Design the toothed pulley that turns the screw nut of a robot's lift axis. It is driven 1 to 1 by a T5 belt, 10 mm wide, from a flanged 32-tooth pulley.

Datum: the end face of the nut's rotor, heights upward.

- Rotor: Ø40, six M4 threads on Ø31.
- A 20 mm shaft slides and turns through the middle.
- Belt: middle at height 4.5.
- Below: screw heads up to height −4.
- Above: a fixed plate at height 12.
- Around: three posts, whose inner sides are 28 mm from the axis.

Peak lift force is 800 N at 20 mm lead, so 2.55 N m; top speed 3,450 rpm. The axis positions to hundredths of a millimetre and reverses at every pick, so play between belt and teeth counts. 200 a year.

The teeth see only 2.55 N m / 0.0255 m = 100 N, so 6061-T6 is strong enough and keeps the inertia low. The blank is turned, the teeth are hobbed and topped to Ø50.09, and hard anodising protects them from wear. The grooves leave the belt's tooth no more than 0.01 mm of play, for the reversals. All sizes hold after anodising: a 0.03 mm coat grows about 0.015 mm on each face, which would use up the play of the rotor's recess and close the grooves on the belt, so both are cut 0.03 mm wider.

1 to 1 means 32 teeth. The belt's back then runs at 26 mm radius, 2 mm inside the posts.

Height is the tight direction. The pulley reaches from −2.5 to 11 mm: 1.5 mm over the screw heads and 1 mm under the plate. Its lower 2.5 mm is a 40.03 mm recess that centres it on the rotor. The six screw heads are sunk 4.5 mm, so they stay below the top face. The bore is 21 mm, clear of the shaft. Side flanges are left to the other pulley.

CAD program (CadQuery, mm):

```python
"""Lift pulley."""

import math
import cadquery as cq

QUILL_D = 20
ROTOR_D = 40
ROTOR_PCD = 31
CLEAR = {3: 3.4, 4: 4.5, 5: 5.5, 6: 6.6, 8: 9}
BELT_PITCH = 5
LAND, TOOTH, HOB = 0.42, (2.65, 1.8, 1.2), 14.5  # T5
HOB_MODULE, GROOVE_PLAY = 1.5, 0.01  # hobbed oversize and topped, so that the groove just takes the belt's tooth: the zero-gap form with involute flanks
PILOT_DEPTH = 2.5  # of the recess that centres the pulley on the rotor
FIT = 0.03  # play of a pilot
TEETH = 32
WEB = 11
LEAD_IN = 0.3
SINK = 4.5  # the fixed plate lies close above the lift pulley's top face
SINK_D = 7.5

PITCH_R = TEETH * BELT_PITCH / math.tau
TIP_R = round(2 * (PITCH_R - LAND), 2) / 2


def flank_angle(shift, r):
    """Half the angle of a hobbed groove at the radius r."""
    angle = math.radians(HOB)
    lean = math.acos(min(HOB_MODULE * TEETH / 2 * math.cos(angle) / r, 1))
    return (math.pi / 2 - 2 * shift * math.tan(angle)) / TEETH - math.tan(angle) + angle + math.tan(lean) - lean


def hob_shift():
    """The shift at which the belt's tooth, as it lies round the pulley, has no more than GROOVE_PLAY between the flanks."""
    root, tip, high = TOOTH
    spare = min(
        flank_angle(0, TIP_R - high * k) - (root + (tip - root) * k + GROOVE_PLAY) / 2 / PITCH_R
        for k in (0, 0.5, 1)
    )
    return round(spare * TEETH / 2 / math.tan(math.radians(HOB)), 3)


def polar(r, t):
    return (r * math.cos(t), r * math.sin(t))


def toothed(side, z):
    """A pulley's section, with a groove on +x. side: one flank as (radius, angle from the groove's middle), from root to tip."""
    step = math.tau / TEETH
    tip_r, tip_t = side[-1]
    outline = cq.Workplane("XY", origin=(0, 0, z)).moveTo(*polar(tip_r, -tip_t))
    for k in range(TEETH):
        groove = [(r, k * step - t) for r, t in side[::-1]] + [(r, k * step + t) for r, t in side]
        for r, t in groove[1:]:
            outline = outline.lineTo(*polar(r, t))
        outline = outline.threePointArc(polar(tip_r, (k + 0.5) * step), polar(tip_r, (k + 1) * step - tip_t))
    return outline.close()


shift = hob_shift()
root_r = HOB_MODULE * (TEETH / 2 + shift - 1.25)
side = [(r, flank_angle(shift, r)) for r in (root_r, (root_r + TIP_R) / 2, TIP_R)]

pilot_r = (ROTOR_D + FIT) / 2
bore_r = (QUILL_D + 1) / 2
inside = (
    cq.Workplane("XZ")
    .polyline([
        (0, -PILOT_DEPTH),
        (pilot_r + LEAD_IN, -PILOT_DEPTH),
        (pilot_r, -PILOT_DEPTH + LEAD_IN),
        (pilot_r, 0),
        (bore_r + LEAD_IN, 0),
        (bore_r, LEAD_IN),
        (bore_r, WEB - LEAD_IN),
        (bore_r + LEAD_IN, WEB),
        (0, WEB),
    ])
    .close()
    .revolve(360, (0, 0), (0, 1))
)

result = (
    toothed(side, -PILOT_DEPTH)
    .extrude(WEB + PILOT_DEPTH)
    .cut(inside)
    .faces(">Z")
    .workplane(origin=(0, 0, 0))
    .polarArray(ROTOR_PCD / 2, 0, 360, 6)
    .cboreHole(CLEAR[4], SINK_D, SINK)
)
```
